A short shaft in a robot's wrist takes power from a belt pulley to a mitre gear.

All distances are from the point where the two mitre gears' axes cross.
- Mitre gear, bore 8.02 mm: from 9.5 to 26 mm, its set screw at 21 mm. The other gear's shaft ends 9.5 mm from the crossing point.
- A 2 mm shim follows, then two ball bearings of 8 mm bore at 28–34 and 51–57 mm. Their inner rings must not creep.
- Belt pulley, bore 8.02 mm: from 68.5 to 77.5 mm, its set screw at 73 mm.
- Gear and pulley are driven by 3 × 3 × 8 mm keys, and the set screws bear on these.
- A cover's inside lies at 79.5 mm.
- The torque peaks at 0.46 N m at speeds up to 5,800 rpm; the belt pulls with about 80 N.
- 80 a year.

Everything on this shaft has an 8 mm bore, so it stays one plain diameter that parts slide onto from either end. It is C45 bar, faced and chamfered on the lathe, with the key seats milled before the outside is ground.

Grinding brings it to 8.008 mm, a light press in the bearings' inner rings; the gear and the pulley, bored 8.02 mm, still slide on. At 5,800 rpm a loose ring would creep and wear the shaft.

It runs from 9.5 to 78.5 mm, 69 mm in all: flush with the gear's face inside, 1 mm past the pulley and 1 mm short of the cover outside. Two key seats, 8 mm long and 1.8 mm deep, are centred at 21 and 73 mm under the set screws. They lie on the same side, so one set-up cuts both.

The belt pulls 19 mm outside the outer bearing's middle: 80 × 19 = 1,520 N mm, or 30 MPa in an 8 mm shaft. Torsion adds under 10 MPa at a key seat. The steel needs no hardening.

CAD program (OpenSCAD, mm):

```openscad
// Cross shaft. Its inner end is z = 0, 9.5 from the point where the gears' axes cross; z runs out toward the pulley.

$fn = 96;

KEY = [3, 8];
KEY_PROUD = 1.2;
LEAD_IN = 0.5;
SMALL_PRESS = 0.008;

WRIST_BELT = 6;
PULLEY_RIM = 1.5;
BEVEL_TOE = 8.5;
BEVEL_SCREW = 21;
FORK_HALF = 52;
PULLEY_Y = 68.5;
WRIST_SHAFT = 8;
WRIST_SHAFT_END = 26.5;

// the belt's middle and the shaft's inner end, from a plane FORK_HALF outside the point where the gears' axes cross
WRIST_PULLEY_Z = PULLEY_Y - FORK_HALF + PULLEY_RIM + WRIST_BELT / 2;
CROSS_SHAFT_Z = BEVEL_TOE + 1 - FORK_HALF;
CROSS_SHAFT_LENGTH = WRIST_SHAFT_END - CROSS_SHAFT_Z;
CROSS_SHAFT_KEYS = [for (z = [BEVEL_SCREW - FORK_HALF, WRIST_PULLEY_Z]) z - CROSS_SHAFT_Z];

module key_seat(d, z) {
    translate([d / 2 + KEY_PROUD - KEY[0], 0, z])
        rotate([90, 0, 90])
            linear_extrude(KEY[0])
                hull()
                    for (side = [-1, 1])
                        translate([0, side * (KEY[1] - KEY[0]) / 2])
                            circle(d = KEY[0]);
}

module cross_shaft_outline() {
    r = (WRIST_SHAFT + SMALL_PRESS) / 2;
    c = LEAD_IN;
    polygon([
        [0, 0], [r - c, 0], [r, c],
        [r, CROSS_SHAFT_LENGTH - c], [r - c, CROSS_SHAFT_LENGTH], [0, CROSS_SHAFT_LENGTH]
    ]);
}

difference() {
    rotate_extrude() cross_shaft_outline();
    for (z = CROSS_SHAFT_KEYS)
        key_seat(WRIST_SHAFT, z);
}
```
